Cooling air leaves a printer's electronics box through an opening in its end wall, 50 mm wide and 118 mm high, and this part holds a filter mat in front of it, outside. The mat is 62 x 130 x 10 mm and has to come out for washing without tools. The wall is 1.5 mm stainless sheet. From the opening's centre there is room for 36 mm to each side, and 75 mm up and down. A fan at the other end of the box moves at most 55 m³/h. The workshop is dusty, and 40 boxes are built a year.

The mat needs a shallow pocket that is open at the top, so it can be pulled straight up. One laser-cut blank of 1.5 mm stainless 304 with three flanges makes it, and it can be welded to the wall, which is also stainless.

Inside, the pocket is 62 mm wide and 10 mm deep, the mat's own size, so the mat can't slip aside and let dust past. The side flanges and the face stop 1.5 mm below the mat's top edge. That alone is too little for fingers to grip with the wall close behind, so the face has a notch in the middle of its top edge, 50 mm wide and 18 mm deep, with 2.5 mm radii in its lower corners. The notch takes the place of two more slots and ends on the bar above the top one; there two fingers can pinch the soft mat and draw it up, and the air gets more room, not less. The bottom flange is 56 mm wide and ends short of the sides, so the corners can be bent freely.

The face has 13 slots of 50 x 5 mm at 8 mm pitch, with 3 mm bars between them. With the notch they open about 41 cm²; at 55 m³/h the air leaves at just under 4 m/s.

The part in build123d (millimetres):

```python
"""Outlet pocket."""

from build123d import *

Z = Vector(0, 0, 1)
SIDES = (-1, 1)  # left, right
BOX_T = 1.5
BOX_VENTS = 13
BOX_VENT_PITCH = 8
BOX_VENT = (50, 5)
OUTLET_NOTCH = (50, 18, 2.5)  # width, depth and corner radius: two fingers pinch the mat there
OUTLET_MAT = (62, 130, 10)
CUT = Mode.SUBTRACT


def about(size, middle=0):
    return middle - size / 2, middle + size / 2


def outline(points, radius=0):
    """A flat face through the points, its corners rounded."""
    area = sum(a[0] * b[1] - a[1] * b[0] for a, b in zip(points, [*points[1:], points[0]]))
    face = Face(Wire.make_polygon([Vector(*p) for p in (points if area > 0 else points[::-1])]))
    return face.fillet_2d(radius, face.vertices()) if radius else face


def rounded(face, corners):
    """The face with a radius at each of the corners (x, y, radius)."""
    for x, y, radius in corners:
        face = face.fillet_2d(radius, [face.vertices().sort_by_distance((x, y, 0))[0]])
    return face


def prism(face, plane, span, mode=Mode.ADD):
    """A face drawn on a plane, extruded between two distances from it."""
    extrude(plane.offset(span[0]) * face, amount=span[1] - span[0], dir=plane.z_dir, mode=mode)


def folded(points, t, radius=None):
    """The section of a sheet along a middle line; the inside radius of its bends is one thickness, unless given."""
    line, radius = [Vector(*p) for p in points], radius or t
    normals = [Z.cross(b - a).normalized() for a, b in zip(line, line[1:])]
    pairs = list(zip([normals[0], *normals], [*normals, normals[-1]]))
    edge = {s: [p + (m + n) * (s * t / 2 / (1 + m.dot(n))) for p, (m, n) in zip(line, pairs)] for s in SIDES}
    bends = [(p.X, p.Y, radius if s * m.cross(n).Z > 0 else radius + t) for s in SIDES for p, (m, n) in zip(edge[s][1:-1], pairs[1:-1])]
    return rounded(outline([(p.X, p.Y) for p in edge[-1] + edge[1][::-1]]), bends)


(width, height, depth), half = OUTLET_MAT, BOX_T / 2
side, low, face = width / 2 + half, -height / 2 - half, depth + half
notch_width, notch_depth, notch_r = OUTLET_NOTCH
notch_side, notch_floor = notch_width / 2, height / 2 - BOX_T - notch_depth
with BuildPart() as pocket:
    prism(folded([(-side, 0), (-side, face), (side, face), (side, 0)], BOX_T), Plane.XZ, about(height - 2 * BOX_T))
    prism(folded([(low, 0), (low, face), (0, face)], BOX_T), Plane.YZ, about(width - 4 * BOX_T))
    with BuildSketch(Plane.XY.offset(depth)):
        with Locations((0, -BOX_VENT_PITCH)):  # below the notch
            with GridLocations(1, BOX_VENT_PITCH, 1, BOX_VENTS):
                SlotOverall(*BOX_VENT)
    extrude(amount=BOX_T, mode=CUT)
    notch = outline([(-notch_side, notch_floor), (notch_side, notch_floor), (notch_side, height / 2), (-notch_side, height / 2)])
    prism(rounded(notch, [(s * notch_side, notch_floor, notch_r) for s in SIDES]), Plane.XY, (depth, depth + BOX_T), CUT)

result = pocket.part
```
